Design the bracket that holds a 272 x 168 x 9 mm, 0.7 kg tablet into the front bezel of a lab imager and also hangs that bezel on the housing. Two share the work; 1,200 a year.

Datums are the outer face of the housing's front wall and the lower bezel screw.

- Bezel: two bosses for 3.5 mm tapping screws, one 205 mm above the other, their tips 5 mm in front of the wall. Screw heads are 2.9 mm high.
- Tablet: its back is 47 mm in front of the wall at 42 mm up, and leans toward the wall at 9.3 degrees. Foam pads 3 mm thick go between, pressed to 2 mm.
- Housing: the wall is 3.5 mm thick, with a slot 35 mm wide from 189.5 to 202.5 mm up. The bezel goes on by moving back, then down 9 mm.

A finger may press the screen with 30 N, possibly all on one bracket. Indoor use.

One strip can do both jobs if it is folded from sheet: 1.5 mm 5052-H32 aluminium, laser cut and bent, 34 mm wide.

The foot is screwed to the lower boss. At 42 mm up the strip steps forward, then runs parallel to the tablet's back with 2 mm left for the pads, and returns toward the wall at the top. There it splits in three. The 13 mm middle tongue turns up to the upper boss. The two outer tongues pass through the housing's slot and turn down as hooks. They reach 8.5 mm below the slot's lower edge, so the 9 mm lift just frees them, and they clear the wall's inner face by 0.3 mm.

The strip's rear face stays 3.5 mm off the wall, which leaves 0.6 mm behind the screw heads.

Pushed with all 30 N midway between its screws, one strap bends to 30 x 205 / 4 / 12.75 mm³ = 121 MPa, below the 190 MPa or so at which this temper yields. The narrow tongue is to be tested.

CAD program (OpenSCAD, mm):

```openscad
// Tablet strap. It holds the tablet in the bezel, and its two hooks hang the bezel on the housing.
// x runs back from the outer face of the housing's front wall; z runs up, and the lower bezel screw is at z = 303.

$fn = 96;

TAPPING_CLEAR = 3.9;
WALL = 3.5;
SKIN = 3;
BEZEL_NOSE = [-63.5, 319];
BEZEL_TILT = 9.3;
TABLET = [272, 168, 9];
STRAP_X = -4.25;
STRAP_Z = [303, 508];
STRAP_WIDE = 34;
HOOK_Z = 495;
HOOK_LIFT = 9;
CUSHION_GAP = 2;
T = 1.5;

half = STRAP_WIDE / 2;
fork = [STRAP_X - 6, HOOK_Z];
hook = WALL + 0.3 + T / 2;

// The left-hand normal of a line from p to q.
function normal(p, q) = [p[1] - q[1], q[0] - p[0]] / norm(q - p);

// The arc of a bend at p, between normals a and b, on side s of the sheet.
function bend(p, a, b, s, t) =
    let (
        angle = atan2(cross(a, b), a * b),
        turn = sign(angle),
        centre = p + turn * 1.5 * t * (a + b) / (1 + a * b),
        r = 1.5 * t - s * turn * t / 2,
        from = atan2(a[1], a[0]),
        steps = $fn / 4
    )
    [for (k = [0:steps])
        let (w = from + angle * k / steps)
        centre - turn * r * [cos(w), sin(w)]];

// One face of the sheet, on side s of its centre line.
function face(points, s, t) =
    let (
        last = len(points) - 1,
        normals = [for (i = [0:last - 1]) normal(points[i], points[i + 1])]
    )
    concat(
        [points[0] + normals[0] * s * t / 2],
        [for (i = [1:last - 1]) each bend(points[i], normals[i - 1], normals[i], s, t)],
        [points[last] + normals[last - 1] * s * t / 2]
    );

function reversed(list) = [for (i = [len(list) - 1:-1:0]) list[i]];

// Sheet along a centre line (x, z), bent at an inner radius of one thickness, from start to end along -y.
module bent(points, start, end, t = T) {
    rotate([90, 0, 0])
        translate([0, 0, start])
            linear_extrude(end - start)
                polygon(concat(face(points, 1, t), reversed(face(points, -1, t))));
}

// Where the bezel's sloping front lies at a height, or a plane so deep behind it.
function screen_x(z, depth = 0) =
    BEZEL_NOSE[0] + (z - BEZEL_NOSE[1]) * tan(BEZEL_TILT) + depth / cos(BEZEL_TILT);

function back(z) = [screen_x(z, SKIN + TABLET[2] + CUSHION_GAP + T / 2), z];

difference() {
    union() {
        bent([[STRAP_X, STRAP_Z[0] - 7], [STRAP_X, 345], back(345), back(HOOK_Z), [STRAP_X - 4, HOOK_Z]], -half, half);
        bent([fork, [STRAP_X, HOOK_Z], [STRAP_X, STRAP_Z[1] + 7]], -6.5, 6.5);
        for (side = [0, 1])
            mirror([0, side, 0])
                bent([fork, [hook, HOOK_Z], [hook, HOOK_Z - HOOK_LIFT - 2]], 8, half);
    }
    // Holes down the shanks of fasteners.
    for (z = STRAP_Z)
        translate([STRAP_X - T, 0, z])
            rotate([0, 90, 0])
                cylinder(d = TAPPING_CLEAR, h = 2 * T);
}
```
